The robot's head is a hollow disc with its camera inside, and it needs a removable back. Datum: the disc's centre; y rear, z up.

The front half is 118 mm in diameter and ends at y 8. Its outside curves inward there on a 19 mm radius that would meet a flat back at y 13.5; carry that curve on. Its mouth is 103.4 mm across and 2 mm deep. Three posts, 7 mm across, end at y 8 with pilot holes for 2.9 x 9.5 mm tapping screws: at x 0, z 36 and at x ±35, z 8.

The camera's lead leaves to the rear at z -33, and its USB plug, 15 x 8 mm in section with corners rounded to 2 mm, has to pass through. The robot falls on its back in most matches, so the screws must not be what hits the ground. Painted to match. Four a year.

A shallow lid does it, sintered from PA12 so that it matches the front half in colour and gives a little in a fall. It is built on its flat back.

The lid is 105.6 mm across, so it rests on the rim round the 103.4 mm mouth. A lip of 102.8 mm reaches 1.7 mm into the mouth and guides the lid in with 0.3 mm all round. The 2.9 mm screws have only 0.15 mm a side in their 3.2 mm holes, so they set the lid's final place, and take a sideways knock before the lip does.

The wall is 1.6 mm. At each post a 9 mm column runs through the lid. The screw head sits in a 6 mm well on a 2.5 mm floor, below the outer surface, so a fall lands on nylon. The floor passes the fall's push straight into the post.

An 18 x 10 mm slot at z -33 lets the USB plug through, so the lid comes off without cutting the lead.

The part in CadQuery (millimetres):

```python
"""Head rear."""

import cadquery as cq

WALL = 1.6
GAP = 0.3
BOSS_FLOOR = 2.5
HEAD_D, HEAD_FRONT, HEAD_REAR, HEAD_SEAM, HEAD_R_FRONT, HEAD_R_REAR = 118, -33.5, 13.5, 8, 17, 19
HEAD_POSTS = [(0, 36), (-35, 8), (35, 8)]
HEAD_MOUTH, HEAD_LIP, LID_D, LID_SLOT_Z, LID_SLOT = 103.4, 2, 105.6, -33, (18, 10)


def front(y):
    """A workplane that shows x and z, at y; it faces forward."""
    return cq.Workplane("XZ", origin=(0, y, 0))


def drill(plane, points, d, depth):
    """Round holes (or bosses) that go from the plane into what lies behind it."""
    return plane.pushPoints(points).circle(d / 2).extrude(-depth)


def head_body(wall=0.0):
    """The disc, about y through the origin; with wall, the room inside."""
    r = HEAD_D / 2 - wall
    y_front, y_rear = HEAD_FRONT + wall, HEAD_REAR - wall
    r_front, r_rear = HEAD_R_FRONT - wall, HEAD_R_REAR - wall
    return (
        cq.Workplane("XY")
        .moveTo(0, y_front)
        .lineTo(r - r_front, y_front)
        .tangentArcPoint((r, y_front + r_front), relative=False)
        .lineTo(r, y_rear - r_rear)
        .tangentArcPoint((r - r_rear, y_rear), relative=False)
        .lineTo(0, y_rear)
        .close()
        .revolve(360, (0, 0, 0), (0, 1, 0))
    )


def make_head_rear():
    """The lid; a lip guides it into the front half, and its screws set its final place."""
    mouth = HEAD_MOUTH / 2 - GAP
    room = head_body(WALL).cut(drill(front(HEAD_SEAM), HEAD_POSTS, 9, HEAD_D))
    lip = (
        cq.Workplane("XY")
        .polyline([
            (mouth - WALL, HEAD_SEAM - HEAD_LIP + GAP),
            (mouth, HEAD_SEAM - HEAD_LIP + GAP),
            (mouth, HEAD_SEAM),
            (mouth + 0.5, HEAD_SEAM),
            (mouth - WALL, HEAD_SEAM + 2.4),
        ])
        .close()
        .revolve(360, (0, 0, 0), (0, 1, 0))
    )
    slot = (
        front(HEAD_REAR + 1)
        .center(0, LID_SLOT_Z)
        .slot2D(*LID_SLOT)  # passes the camera's USB plug
        .extrude(WALL + 2)
    )
    return (
        head_body()
        .cut(room)
        .intersect(drill(front(HEAD_SEAM), [(0, 0)], LID_D, HEAD_D))
        .union(lip)
        .cut(drill(front(HEAD_SEAM + BOSS_FLOOR), HEAD_POSTS, 6, HEAD_D))
        .cut(drill(front(HEAD_SEAM), HEAD_POSTS, 3.2, BOSS_FLOOR))
        .cut(slot)
    )


result = make_head_rear()
```
